- Carries a small limit switch on the side of an aluminium base, at a place that a fitter can shift along a slot. Three to a table, 900 a year.
- Heights are from the slot's centre line, depths from the base's side.
- The slot's mouth is 9.2 mm wide; at 1.7 mm deep there is a shelf with a 6.4 mm gap.
- Switch: 19.8 x 6.35 mm, two M2 screws 9.5 mm apart, 1.7 mm above the line. They run through to a nut in the slot.
- Its middle must stand 7.5 mm off the base, under a cam.
- Bare 24 V lugs reach 3.6 mm below the line. Two 1.3 mm leads go from them into the slot.
- The switch must not tilt, or its roller misses its trip point.

Live lugs stand right beside bare metal, so the plate has to insulate. Phenolic laminate does that, mills cleanly and stays stiff under small screws.

With half the switch's width taken off, 7.5 mm leaves a plate of 4.3 mm. On its back is a tongue 9.1 mm wide and 1.7 mm deep. It has 0.1 mm of play in the slot's mouth and runs the plate's full 35 mm, so the switch slides but hardly tilts. The screw holes are a close 2.1 mm for the same reason.

The plate reaches 4.5 mm below the line, past the lugs. A 4.5 mm hole beyond the switch takes both leads into the slot, with its outer edge broken so that they don't chafe there. Both flanks of the tongue and all holes are cut in one set-up, because together they set the roller's height.

The part in FreeCAD (millimetres):

```python
"""Switch plate. X runs outward from the base's side, and Y downward, with the slot's centre line at y = 11.2; the switch's middle is at z = 0. It insulates the lugs and the leads."""

import FreeCAD as App
import Part
from FreeCAD import Vector

RIGHT = Vector(1, 0, 0)
SIDES = (1, -1)
MOUTH = 0.3  # chamfers: the holes here get half of MOUTH
SLOT_Y, SLOT_MOUTH = 11.2, 9.2  # wire slot in each side
DOVETAIL_T = 1.7
SWITCH_HOLE_Y = 9.5
SWITCH_HOLE_SPAN = 9.5
SWITCH_PLATE_L, SWITCH_PLATE_W, SWITCH_PLATE_T, SWITCH_PLATE_END = 35.0, 15.8, 4.3, 11.0
TONGUE_W, SWITCH_PLATE_HOLE_D = SLOT_MOUTH - 0.1, 2.1
LEAD_HOLE_D, LEAD_HOLE_Z = 4.5, 14.2


def switch_holes(x):
    return [Vector(x, SWITCH_HOLE_Y, e * SWITCH_HOLE_SPAN / 2) for e in SIDES]


def plate_holes(x):
    """Diameter and place of the holes in a switch plate."""
    return [*[(SWITCH_PLATE_HOLE_D, p) for p in switch_holes(x)], (LEAD_HOLE_D, Vector(x, SLOT_Y, LEAD_HOLE_Z))]


def sunk(d, depth, place):
    return Part.makeCylinder(d / 2, depth, place - RIGHT * depth, RIGHT)


def lead_in(d, size, place):
    return Part.makeCone(d / 2, d / 2 + size, size, place - RIGHT * size, RIGHT)


TONGUE_FROM, TONGUE_TO = SLOT_Y - TONGUE_W / 2, SLOT_Y + TONGUE_W / 2

plate = Part.makeBox(
    DOVETAIL_T + SWITCH_PLATE_T, SWITCH_PLATE_W, SWITCH_PLATE_L,
    Vector(-DOVETAIL_T, TONGUE_TO - SWITCH_PLATE_W, -SWITCH_PLATE_END),
)
plate = plate.makeFillet(0.5, [e for e in plate.Edges if e.BoundBox.XLength > 1])
plate = plate.cut(Part.makeBox(
    DOVETAIL_T, TONGUE_FROM - (TONGUE_TO - SWITCH_PLATE_W), 2 * SWITCH_PLATE_L,
    Vector(-DOVETAIL_T, TONGUE_TO - SWITCH_PLATE_W, -SWITCH_PLATE_L),
))
for d, place in plate_holes(SWITCH_PLATE_T):
    plate = plate.cut(sunk(d, DOVETAIL_T + SWITCH_PLATE_T, place))
    plate = plate.cut(lead_in(d, MOUTH / 2, place))

result = plate.removeSplitter()
Part.show(result)
```
